The frame of a 40 mm square servo motor bolts to the machine with two M4 screws and 7.6 mm washers at (16.3, -16.3) and (-16.3, 16.3), with x right and z up seen from the front, and y measured back from the mounting face. It holds a round front bracket (36.25 mm to y 4.3, boss 23.48 to y 9, M2.5 screws at radius 14.3, 90°, 210° and 330°), a steel stator of 35.425 mm from y 13.2 to 31.2 that reacts 0.48 N m at 76 °C and is clocked by a 2 mm pin at y 27.5, and a rear plate (spigot 35.98 from y 42, joint at 45, M3 screws at ±16.3, ±16.3, 2 mm dowel at -11.2, 16.8). On top, 20 mm above the axis, sits a socket with M2 screws at x ±10.6, y 34, and a 12.4 x 3.6 mm nose at y 37.7. An encoder cover behind the rear plate has four M2 screws, at (16.8, -11.2) and each quarter turn from there, whose tips end only 0.3 mm behind the joint; 50,000 a year.

At 50,000 a year, and with over half of the block hollow, this is a die casting in A380. The die parts through the two corners without mounting screws, so every side draws freely.

The stator seat is 35.4 mm, a shrink fit of 0.025. At 76 °C aluminium outgrows steel by about 0.022 mm, so the top wall takes the key pin. The bore opens to 36 mm behind the seat, and the stator slides freely until its last 18 mm.

A web from y 4.3 to 9 centres the bracket's boss in a 23.5 mm bore and takes its three screws. The seats for bracket, stator and rear plate are bored in one set-up, to keep them coaxial.

Behind each mounting hole a relief of 3.9 mm radius gives head and key about 23 mm of length. It leaves 1.4 mm of wall over the stator, the thinnest there. An oblong window of 12.6 x 3.8 mm passes the socket's nose.

The model, in FreeCAD:

```python
"""Housing."""

import math
import FreeCAD as App
import Part
from FreeCAD import Vector

frame, corner_r, flange_t = 40, 4, 5.5
bolt_circle, mount_hole = 46, 4.3
corner = bolt_circle / 2 * math.cos(math.radians(45))
ear_corners = [(corner, -corner), (-corner, corner)]
full_corners = [(corner, corner), (-corner, -corner)]
lead_in = 0.3
dowel_d = 2
cast_draft = 2
tap_drill = {2: 1.6, 2.5: 2.05, 3: 2.5}
body, blend_l, blend_angle = 38.4, 3.6, 18
rim, rim_y, housing_end_y = 39, 43, 45
relief_r, ear_y, ear_blend = 3.9, 28.5, 0.6  # room for an ISO 4762 M4 head on a spring washer of 7.6
groove_z, groove_w, groove_depth, groove_from_y, groove_to_y = 10.1, 2.4, 1.1, 8.5, 40  # the same pair on the left side
pad_w, pad_y, pad_slope = 32, 23.6, 42
bracket_d, bracket_t = 36.4, 4.3
web_end_y, web_hole, end_turn_room, mouth_d = 9, 23.5, 34.2, 36  # the web centres the front bracket and takes its screws
window_w, window_l, window_r, window_y = 12.6, 3.8, 1.8, 37.7  # way for the power contacts
key_pin_y, plate_dowel, plate_dowel_depth = 27.5, (-11.2, 16.8), 2.8  # one dowel clocks the stator, one the rear plate
corner_thread, corner_drill = 7.5, 9.5
tip_room_d, tip_room_depth = tap_drill[3], 1  # room in the back face for the tips of the cover's screws
socket_thread, socket_drill = 3.3, 3.9  # blind, because they lie outside the socket's seal
front_screw_r = 14.3
front_screw_angles = (90, 210, 330)
sheets = 36
sheet_t = 0.5
stack_y = 13.2
stack_l = sheets * sheet_t
stack_end_y = stack_y + stack_l
stator_d = 35.4
cover_screw_at = (16.8, -11.2)
socket_y = 34
socket_screw_x = 10.6
BACK = Vector(0, 1, 0)


def across(y):
    """The plane across the axis at y. It faces the front, with X to the right and Z up."""
    return App.Placement(Vector(0, y, 0), App.Rotation(Vector(1, 0, 0), 90))


def polar(r, angle):
    return r * math.cos(math.radians(angle)), r * math.sin(math.radians(angle))


def quarters(x, z):
    return [(x, z), (-z, x), (-x, -z), (z, -x)]


def slope(length, angle):
    return length * math.tan(math.radians(angle))


def outline(points):
    """A flat face from its (x, y, z) corners."""
    corners = [Vector(*p) for p in points]
    return Part.Face(Part.makePolygon(corners + corners[:1]))


def rounded_rectangle(width, height, r, plane):
    """The wire of a rectangle with round corners, centred on the plane."""
    x, y = width / 2, height / 2
    k = r * (1 - math.sqrt(0.5))
    curves = [
        Part.LineSegment(Vector(r - x, -y, 0), Vector(x - r, -y, 0)),
        Part.Arc(Vector(x - r, -y, 0), Vector(x - k, k - y, 0), Vector(x, r - y, 0)),
        Part.LineSegment(Vector(x, r - y, 0), Vector(x, y - r, 0)),
        Part.Arc(Vector(x, y - r, 0), Vector(x - k, y - k, 0), Vector(x - r, y, 0)),
        Part.LineSegment(Vector(x - r, y, 0), Vector(r - x, y, 0)),
        Part.Arc(Vector(r - x, y, 0), Vector(k - x, y - k, 0), Vector(-x, y - r, 0)),
        Part.LineSegment(Vector(-x, y - r, 0), Vector(-x, r - y, 0)),
        Part.Arc(Vector(-x, r - y, 0), Vector(k - x, k - y, 0), Vector(r - x, -y, 0)),
    ]
    return Part.Wire([c.toShape() for c in curves]).transformed(plane.toMatrix())


def block(side, from_y, to_y):
    """A square bar along the axis, with round corners."""
    return Part.Face(rounded_rectangle(side, side, corner_r, across(from_y))).extrude(BACK * (to_y - from_y))


def tapered_block(side, from_y, to_y, angle):
    """A square bar that narrows on its way to to_y."""
    inset = slope(abs(to_y - from_y), angle)
    return Part.makeLoft([rounded_rectangle(side, side, corner_r, across(from_y)),
                          rounded_rectangle(side - 2 * inset, side - 2 * inset, corner_r - inset, across(to_y))], True, True)


def lathe_section(points):
    """Half a section from (diameter, y) points, to be revolved about Y."""
    return outline([(d / 2, y, 0) for d, y in points])


def turned(points):
    return lathe_section(points).revolve(Vector(0, 0, 0), BACK, 360)


def drilled(size, thread, depth, mouth_y, way):
    """(diameter, y) of a tapped blind hole, from its mouth to the drill's point."""
    core = tap_drill[size]
    return [(size, mouth_y + way * thread), (core, mouth_y + way * thread), (core, mouth_y + way * depth), (0, mouth_y + way * (depth + 0.3 * core))]


def countersunk(d, depth):
    """A hole from y = 0 to the back, with a 0.2 chamfer at its mouth."""
    return turned([(0, 0), (d + 0.4, 0), (d, 0.2), (d, depth), (0, depth)])


front_screws = [polar(front_screw_r, a) for a in front_screw_angles]
cover_screws = quarters(*cover_screw_at)


def corner_relief():
    """Room for a mounting screw and its key, between flange and ear. The screw's seat is cast square; the ear's face alone leans for the die."""
    near, far = bolt_circle / 2 - relief_r - 1, frame
    centre = corner - relief_r + 10
    relief = Part.Face(rounded_rectangle(20, 20, relief_r, across(0))).extrude(BACK * housing_end_y)
    relief = relief.translated(Vector(centre, 0, -centre))
    side = outline([(near, flange_t, -frame / 2), (far, flange_t, -frame / 2),
                    (far, ear_y + slope(far - near, 2 * cast_draft) - 0.3, -frame / 2), (near, ear_y - 0.3, -frame / 2)])
    return relief.common(side.extrude(Vector(0, 0, frame)).rotated(Vector(0, 0, 0), BACK, 45))


def side_groove(z):
    """A V groove in the right side, with leaning ends."""
    half = groove_w / groove_depth  # half its width at 2 mm out from its root
    root = body / 2 - groove_depth
    groove = outline([(root, 0, z), (root + 2, 0, z - half), (root + 2, 0, z + half)]).extrude(BACK * housing_end_y)
    from_y, to_y, lean = groove_from_y + 0.2, groove_to_y - 0.2, slope(3, 8)
    ends = outline([(root - 0.5, from_y, z - 4), (root + 2.5, from_y - lean, z - 4), (root + 2.5, to_y + lean, z - 4), (root - 0.5, to_y, z - 4)])
    return groove.common(ends.extrude(Vector(0, 0, 8)))


def housing_outside():
    """The cast skin: flange, body, rear rim, socket pad, corner reliefs and grooves."""
    top, low = frame / 2, body / 2 - 2.2
    flare = (top - low) / slope(1, pad_slope)
    half = pad_w / 2 - 0.6
    pad = outline([(-half - flare, pad_y - 2, low), (half + flare, pad_y - 2, low), (half, pad_y - 2, top), (-half, pad_y - 2, top)])
    pad = pad.extrude(BACK * (housing_end_y - pad_y + 2))
    # the pad's front leans
    front = outline([(-frame / 2, pad_y - 3, top - 6), (-frame / 2, pad_y + 1, top + 2), (-frame / 2, pad_y - 3, top + 2)])
    pad = pad.cut(front.extrude(Vector(frame, 0, 0)))

    skin = block(frame, 0, flange_t)
    for piece in (tapered_block(frame, flange_t, flange_t + blend_l, blend_angle),
                  block(body, flange_t, rim_y),
                  block(rim, rim_y, housing_end_y),
                  tapered_block(rim, rim_y, rim_y - 0.6, 45),
                  pad):
        skin = skin.fuse(piece).removeSplitter()
    for half_turn in (0, 180):
        for room in (corner_relief(), side_groove(groove_z), side_groove(-groove_z)):
            skin = skin.cut(room.rotated(Vector(0, 0, 0), BACK, half_turn))
    skin = skin.removeSplitter()
    # the outer edges of the ears' faces
    ear_edges = [e for e in skin.Edges if ear_y <= e.CenterOfMass.y <= ear_y + 0.5]
    return skin.makeFillet(ear_blend, ear_edges)


housing = housing_outside()
housing = housing.cut(turned([
    (0, 0), (bracket_d + lead_in, 0), (bracket_d, lead_in / 2), (bracket_d, bracket_t), (web_hole, bracket_t), (web_hole, web_end_y),
    (end_turn_room, web_end_y), (end_turn_room, stack_y), (stator_d, stack_y), (stator_d, stack_end_y), (mouth_d, stack_end_y + (mouth_d - stator_d) / 2),
    (mouth_d, housing_end_y - lead_in), (mouth_d + 2 * lead_in, housing_end_y), (0, housing_end_y)]))
for x, z in ear_corners:
    housing = housing.cut(countersunk(mount_hole, flange_t + 1).translated(Vector(x, 0, z)))
for x, z in front_screws:
    housing = housing.cut(Part.makeCylinder(2.5 / 2, web_end_y - bracket_t, Vector(x, bracket_t, z), BACK))
for x, z in ear_corners:
    housing = housing.cut(Part.makeCylinder(tap_drill[3] / 2, housing_end_y - ear_y + 1, Vector(x, ear_y - 1, z), BACK))
    housing = housing.cut(Part.makeCylinder(3 / 2, corner_thread, Vector(x, housing_end_y - corner_thread, z), BACK))
blind = turned([(0, housing_end_y), (3, housing_end_y), *drilled(3, corner_thread, corner_drill, housing_end_y, -1)])
for x, z in full_corners:
    housing = housing.cut(blind.translated(Vector(x, 0, z)))
tip_room = turned([(0, 0), (tip_room_d, 0), (tip_room_d, -tip_room_depth), (0, -tip_room_depth - 0.3 * tip_room_d)])
for x, z in cover_screws:
    housing = housing.cut(tip_room.translated(Vector(x, housing_end_y, z)))
window = rounded_rectangle(window_w, window_l, window_r, App.Placement(Vector(0, window_y, frame / 2), App.Rotation()))
housing = housing.cut(Part.Face(window).extrude(Vector(0, 0, -8)))
key_pin = countersunk(dowel_d, 8).rotated(Vector(0, 0, 0), Vector(1, 0, 0), -90)
housing = housing.cut(key_pin.translated(Vector(0, key_pin_y, frame / 2)))
dowel_hole = turned([(0, housing_end_y), (dowel_d + 0.4, housing_end_y), (dowel_d, housing_end_y - 0.2), (dowel_d, housing_end_y - plate_dowel_depth),
                     (dowel_d - 0.1, housing_end_y - plate_dowel_depth), (dowel_d - 0.1, housing_end_y - plate_dowel_depth - 0.6),
                     (0, housing_end_y - plate_dowel_depth - 0.6)])
housing = housing.cut(dowel_hole.translated(Vector(plate_dowel[0], 0, plate_dowel[1])))
blind = turned([(0, 0), (2, 0), *drilled(2, socket_thread, socket_drill, 0, -1)]).rotated(Vector(0, 0, 0), Vector(1, 0, 0), 90)
for x in (-socket_screw_x, socket_screw_x):
    housing = housing.cut(blind.translated(Vector(x, socket_y, frame / 2)))

result = housing.removeSplitter()
Part.show(result)
```
